- Lies between the adjusting screws and the spring of a small friction brake, round a 60 mm shaft. Nothing here turns.
- On one side, three M6 set screws press at 36 mm from the axis, 120° apart.
- On the other lies a wave spring, 78 mm outside and 61 mm inside. It must be loaded evenly.
- Full load 1 kN.
- Two 6 mm guide pins pass by, 44 mm from the axis.
- The ring moves about 4 mm along the shaft during adjustment.
- Up to 5 mm of length is free for it.
- Damp, with brake dust; 40 a year.

Three screw tips would dent a wave spring and load it in three spots. A flat ring spreads them.

Its outline has little freedom. A 61 mm bore slides on the shaft with half a millimetre a side. At 80 mm outside it covers the whole spring and still clears the guide pins by 1 mm. The screw tips, 33 to 39 mm from the axis, land fully on the metal.

Thickness is the real choice. Between two screws the ring spans about 75 mm and carries a third of the load, 333 N. As a beam fixed at the screws it sees roughly 333 × 75 / 12 = 2.1 N m. On a section of 9.5 × 3 mm that is near 150 MPa, within S235; at 2 mm it would be about 330 MPa and the ring would bend.

It is laser cut from sheet, deburred so that it slides, and zinc plated against the damp.

CAD program (build123d, mm):

```python
"""Pressure ring."""

from functools import cache
from build123d import *

SPINDLE_D = 60
DRAG_BORE = SPINDLE_D + 1
PRESSURE_RING = (80, DRAG_BORE, 3)


def ring(outside, bore, length, lead_in=0):
    """A plain ring or tube from z = 0 up."""
    with BuildPart(mode=Mode.PRIVATE) as part:
        with BuildSketch():
            Circle(outside / 2)
            Circle(bore / 2, mode=Mode.SUBTRACT)
        extrude(amount=length)
        if lead_in:
            chamfer(part.edges().filter_by(GeomType.CIRCLE), lead_in)
    return part.part


@cache
def make_pressure_ring():
    return ring(*PRESSURE_RING)


result = make_pressure_ring()
```
